Each knuckle of a swing-arm lamp has a lower half, which ends one arm and carries the next. Datum is the knuckle's axis at the lower arm's mid-height. The arm is a 7.94 mm square steel tube with a 0.9 mm wall, brazed in from one side. The upper half, 24.5 mm across, turns on this part's top face at height 6; a hollow M9 x 0.75 stem comes down through it to height 2.85 and draws the two together. The upper half has an arc groove at radius 9, 3.4 mm wide and 1.4 deep, with its middle opposite the upper arm, in which a stop must run for 150 degrees each way from arms in line. A cap with an M13 x 0.5 stud 3.6 long closes the bottom. Three leads in a 4.6 mm sleeve must turn from arm to axis inside. The knuckle sees 7.3 N m of overhang, and a 20 N shove 260 mm away can hit the stop. That makes 4,000 a year.

Thread and stop decide the material. The overhang pulls the stem with about 7.3 N m / 12 mm = 610 N, and a shove puts 20 N x 260 / 9 = 580 N on the stop. Brass softened by brazing would be marginal, so the part is turned from S355 steel and brass-plated.

The stop is a lug of 3 mm diameter and 1.2 high, in one piece with the barrel; it sees 82 MPa in shear. It clears the groove's floor by 0.2 mm.

A 12.5 mm room, open at the bottom for feeding the leads, rises to height 3.1. Above it a 2.9 mm roof is threaded right through for the stem. The arm's seat is 8.04 mm square with rounded corners, which leaves a brazing gap. Behind it the wire hole narrows to 6 mm and hides the tube's sawn edge from the leads. Beads decorate the rims.

CAD program (CadQuery, mm):

```python
"""Stem barrel."""

import math

import cadquery as cq

TIER = 12
SEAT_X = 7
SEAT_W = 8.04
SEAT_CORNER = 1.05
WIRE_HOLE = 6
WIRE_END = 5.2
BARREL_R, BEAD_OUT, BEAD_R, COVE_R, SEAM = 11.25, 12.25, 1.3, 0.6, 0.2
ROOM_D = 12.5
ROOM_ROOF = 3.1
STEM_D = 9
STOP_R = 9
LUG_D = 3
LUG_H = 1.2
END_Z, JOINT_Z = TIER / 2 + BEAD_R, TIER / 2
DRUM_R = 15
CAP_THREAD = 13
CAP_TAP = 4.4


def arm_seat(side, wire_end=WIRE_END):
    """The square brazing seat on the +x (1) or -x (-1) side of a barrel; its wire hole is narrower than the arm's bore, and hides the sawn edge."""
    seat = (
        cq.Workplane("XY")
        .box(DRUM_R, SEAT_W, SEAT_W)
        .edges("|X")
        .fillet(SEAT_CORNER)
        .translate((side * (SEAT_X + DRUM_R / 2), 0, 0))
    )
    wire_hole = (
        cq.Workplane("YZ", origin=(side * wire_end, 0, 0))
        .circle(WIRE_HOLE / 2)
        .extrude(side * (SEAT_X - wire_end))
    )
    return seat.union(wire_hole)


def barrel():
    """A barrel with a whole bead below and half a bead at the joint face, and the wire room that its cap shuts."""
    bead_x = BEAD_OUT - BEAD_R

    # each cove touches the barrel wall and its bead
    cove_dx = BARREL_R + COVE_R - bead_x
    cove_dz = math.sqrt((BEAD_R + COVE_R) ** 2 - cove_dx**2)
    cove_z = TIER / 2 - cove_dz
    share = BEAD_R / (BEAD_R + COVE_R)
    touch_x = bead_x + share * cove_dx
    touch_z = TIER / 2 - share * cove_dz

    seam_angle = SEAM / BEAD_R
    seam_x = bead_x + BEAD_R * math.cos(seam_angle)
    seam_z = JOINT_Z - BEAD_R * math.sin(seam_angle)

    piece = (
        cq.Workplane("XZ")
        .moveTo(0, -END_Z)
        .lineTo(bead_x, -END_Z)
        .threePointArc((BEAD_OUT, -TIER / 2), (touch_x, -touch_z))
        .tangentArcPoint((BARREL_R, -cove_z), relative=False)
        .lineTo(BARREL_R, cove_z)
        .tangentArcPoint((touch_x, touch_z), relative=False)
        .tangentArcPoint((seam_x, seam_z), relative=False)
        .lineTo(BEAD_OUT - SEAM, JOINT_Z)
        .lineTo(0, JOINT_Z)
        .close()
        .revolve(360, (0, 0), (0, 1))
    )
    base = cq.Workplane("XY", origin=(0, 0, -END_Z))
    cap_thread = base.circle(CAP_THREAD / 2).extrude(CAP_TAP)
    room = base.circle(ROOM_D / 2).extrude(END_Z + ROOM_ROOF, combine=False)
    return piece.cut(cap_thread).cut(room)


lug = cq.Workplane("XY", origin=(-STOP_R, 0, JOINT_Z)).circle(LUG_D / 2).extrude(LUG_H)

result = (
    barrel()
    .faces(">Z")
    .workplane(origin=(0, 0, 0))
    .hole(STEM_D)
    .cut(arm_seat(-1))
    .union(lug)
)
```
